- Carries and turns the disc of a potato peeler at about 320 rpm. Heights are from the lower bearing's lower face.
- Bearings: two 6205 (25 x 52 x 15), at 0 to 15 and 32 to 47. Only the lower one rests on a shoulder of its housing.
- Above them, a seal sleeve of 25 mm bore reaches from 47 to 79.
- The disc's hub has a 25 mm bore ending in a 118° cone, which must be 14 mm across at 125. It lifts off by hand. A 10 mm cross pin at 90 turns it.
- Below, a pulley hub of 22 mm bore reaches from -29 to 0, with a 6 x 6 x 20 key and a screw from below.
- Loads: 300 N down, 35 N m, and 650 N of belt pull at -34.
- Splashed with water at the top.
- 300 needed yearly.

The top gets wet, so I make the shaft from 304 bar, turned, milled and ground.

A 31 mm collar fills the 17 mm between the bearings. It rests on the lower one, so the batch's weight goes straight into the housing's shoulder. The pulley, drawn up by an M8 screw, clamps that bearing's inner ring against the collar. The shaft stops at -28, 1 mm short of the hub, so that the screw really clamps.

The belt stresses the shaft most where the 22 mm seat begins: 650 N x 34.5 mm / 1,045 mm³ = 21 MPa, which is low for 304.

Two grooves, 2 mm wide and 24.4 mm across, let the grinding wheel run out at the collar. Above 80 the shaft drops to 24.9 mm, so that the sleeve passes easily and the disc lifts off. The tip is a 118° point, cut flat at 14 mm across, that centres the disc. The key lies in a 3.5 mm deep slot.

The model, in FreeCAD:

```python
"""Shaft."""

import FreeCAD as App
import Part
from FreeCAD import Vector
from math import radians, tan

KEY = 6
KEY_L = 20
KEY_DEPTH = 3.5
BEARING_W = 15
JOURNAL = 25
SPAN = 32
SEAT_D, COLLAR_D, SHAFT_FOOT, SHAFT_TOP, PIN_D, PIN_Z = 22, 31, -28, 125, 10, 90
SHAFT_NECK = 80
SHAFT_THREAD = 16
RELIEF_D = 24.4
RELIEF_W = 2
POINT, POINT_R = tan(radians(31)), 7  # the disc sits on the shaft's 118 degree point


def revolved(*points):
    """A round body, from its half section as (r, z)."""
    outline = [Vector(r, 0, z) for r, z in points]
    face = Part.Face(Part.makePolygon(outline + outline[:1]))
    return face.revolve(Vector(0, 0, 0), Vector(0, 0, 1), 360)


def tapped(d, pitch, depth):
    """A blind tapped hole that runs down from z = 0."""
    core, bottom = (d - pitch) / 2, depth + 2 * pitch
    return revolved((0, 0), (d / 2, 0), (d / 2, -depth), (core, -depth), (core, -bottom), (0, -bottom - core * tan(radians(20))))


def shaft_section():
    """Each half from its end to the collar; the journals are k5."""
    seat, journal, collar, tip = SEAT_D / 2 - 0.01, JOURNAL / 2 + 0.005, COLLAR_D / 2, JOURNAL / 2 - 0.05
    return ([(seat - 1, SHAFT_FOOT), (seat, SHAFT_FOOT + 1), (seat, 0.5), (JOURNAL / 2 - 0.5, 0.5), (journal, 1.5), (journal, BEARING_W), (collar, BEARING_W)],
            [(POINT_R, SHAFT_TOP), (POINT_R + 4.5, SHAFT_TOP - 4.5 * POINT), (tip, SHAFT_TOP - 5), (tip, SHAFT_NECK + 1), (journal, SHAFT_NECK), (journal, SPAN), (collar, SPAN)])


def make_ring(bore, d, height):
    return Part.makeCylinder(d / 2, height).cut(Part.makeCylinder(bore / 2, height))


def make_slot(length, width, height, centre):
    """A round-ended slot along z that rises from its centre towards +x."""
    r, half = width / 2, (length - width) / 2
    a, b = Vector(0, -r, -half), Vector(0, -r, half)
    c, d = Vector(0, r, half), Vector(0, r, -half)
    outline = Part.Wire([
        Part.LineSegment(a, b).toShape(),
        Part.Arc(b, Vector(0, 0, half + r), c).toShape(),
        Part.LineSegment(c, d).toShape(),
        Part.Arc(d, Vector(0, 0, -half - r), a).toShape(),
    ])
    return Part.Face(outline).extrude(Vector(height, 0, 0)).translated(centre)


lower, upper = shaft_section()
relief = make_ring(RELIEF_D, COLLAR_D, RELIEF_W)
thread = tapped(8, 1.25, SHAFT_THREAD).rotated(Vector(0, 0, 0), Vector(1, 0, 0), 180)
key = make_slot(KEY_L, KEY, KEY, Vector(SEAT_D / 2 - KEY_DEPTH, 0, SHAFT_FOOT / 2))
pin = Part.makeCylinder(PIN_D / 2, COLLAR_D, Vector(0, -COLLAR_D / 2, PIN_Z), Vector(0, 1, 0))

shaft = (
    revolved((0, SHAFT_FOOT), *lower, *upper[::-1], (0, SHAFT_TOP))
    .cut(relief.translated(Vector(0, 0, BEARING_W - RELIEF_W)))
    .cut(relief.translated(Vector(0, 0, SPAN)))
    .cut(thread.translated(Vector(0, 0, SHAFT_FOOT)))
    .cut(key)
    .cut(pin)
    .removeSplitter()
)

result = shaft
Part.show(result)
```
